Each of the four wheels of an off-road robot bolts to one of these, which passes up to 70 Nm from the axle in driving and 80 Nm when the motor's spring brake drops in (4 Nm through 10:1 and 2:1), a 613 N wheel load and an 86 Nm tipping moment from skid turns. Measured outward from the axle's 38 mm shoulder, the axle has a 28 mm seat with an 8 x 7 x 22 key (3 mm of it stands above the shaft) and a locknut that bears at 29.5 mm, and the wheel's 4 mm disc lies at 12 mm, with a 60 mm pilot hole and four M12 x 20 bolts on a 100 mm circle, inside a well 154 mm across. A fixed bearing housing, 76 mm in diameter, ends 2 mm inboard of the shoulder and holds a shaft seal that sand must not reach; the yearly need is 240.

The key decides the material. At the brake's 80 Nm it presses with 5.7 kN on 14 x 3 mm of straight flank, which is 136 MPa. C45 steel takes that easily and also gives durable threads for wheel changes. The form is round, so it is turned in two chuckings, then tapped, broached and plated with black zinc.

The flange is 130 mm across and 12 mm thick, inside the wheel's well. Its four M12 threads go right through, because the bolts reach 16 mm past the disc. A 59.9 mm pilot, 6 mm long, centres the wheel, so the bolts only clamp. The 46 mm boss runs out to 29.5 mm, where the locknut clamps it against the shoulder.

For the sand, a 3 mm skirt reaches 12 mm inboard. It overlaps the housing by 10 mm with a 1 mm gap all round. Left open, that gap lets through sand finer than 1 mm, so the 10 mm overlap is packed with stiff waterproof grease, which catches the sand at the gap's mouth. The last 10 mm of the housing's outside are coated thickly before the hub goes on, so that the skirt's rim pushes up a bead of grease all round. Whenever the wheel is off, the sandy grease is wiped from the mouth and fresh grease is pressed in from behind the flange. The skirt's 84 mm outside passes the projecting bolt ends with 2 mm to spare.

The part in FreeCAD (millimetres):

```python
"""Wheel hub."""

import math
import FreeCAD as App
import Part
from FreeCAD import Vector

KEY_W = 8
KEY_WAY = 3.3
Z = Vector(0, 0, 1)
HUB_CIRCLE = 100
WHEEL_PILOT = 60
HOUSING_D = 76
SEAT_D = 28
SEAT_L = 29.5
HUB_D, HUB_T, HUB_BOSS_D, HUB_PILOT_L, SKIRT_L, SKIRT_T = 130, 12, 46, 6, 12, 3


def ring_of(count, circle, start=0):
    return [(circle / 2 * math.cos(a), circle / 2 * math.sin(a)) for a in (math.radians(start + 360 * k / count) for k in range(count))]


def half_section(outside, inside):
    """The half section of a round piece, from (diameter, z) along its outside and its bore, both with z rising."""
    points = [Vector(d / 2, 0, z) for d, z in outside + inside[::-1]]
    return Part.Face(Part.makePolygon(points + points[:1]))


def keyway(bore, width, depth):
    return Part.makeBox(bore / 2, width, 200, Vector(depth, -width / 2, -100))


SKIRT_BORE = HOUSING_D + 2  # the gap round the housing is packed with grease against sand
SKIRT_D = SKIRT_BORE + 2 * SKIRT_T
HUB_OUTSIDE = [(SKIRT_D - 1, -SKIRT_L), (SKIRT_D, 0.5 - SKIRT_L), (SKIRT_D, 0), (HUB_D - 2, 0), (HUB_D, 1), (HUB_D, HUB_T - 1), (HUB_D - 2, HUB_T), (WHEEL_PILOT - 0.1, HUB_T),
               (WHEEL_PILOT - 0.1, HUB_T + HUB_PILOT_L - 1), (WHEEL_PILOT - 2.1, HUB_T + HUB_PILOT_L), (HUB_BOSS_D, HUB_T + HUB_PILOT_L), (HUB_BOSS_D, SEAT_L - 1), (HUB_BOSS_D - 2, SEAT_L)]
HUB_INSIDE = [(SKIRT_BORE + 1, -SKIRT_L), (SKIRT_BORE, 0.5 - SKIRT_L), (SKIRT_BORE, 0), (SEAT_D + 1.6, 0), (SEAT_D, 0.8), (SEAT_D, SEAT_L)]
HUB_BOLTS = ring_of(4, HUB_CIRCLE, 45)
HUB_BORES = [Part.makeCylinder(12 / 2, HUB_T, Vector(x, y, HUB_T), -Z) for x, y in HUB_BOLTS]

hub = half_section(HUB_OUTSIDE, HUB_INSIDE).revolve(Vector(0, 0, 0), Z, 360)
hub = hub.cut(keyway(SEAT_D, KEY_W, KEY_WAY))
hub = hub.cut(HUB_BORES)

result = hub
Part.show(result)
```
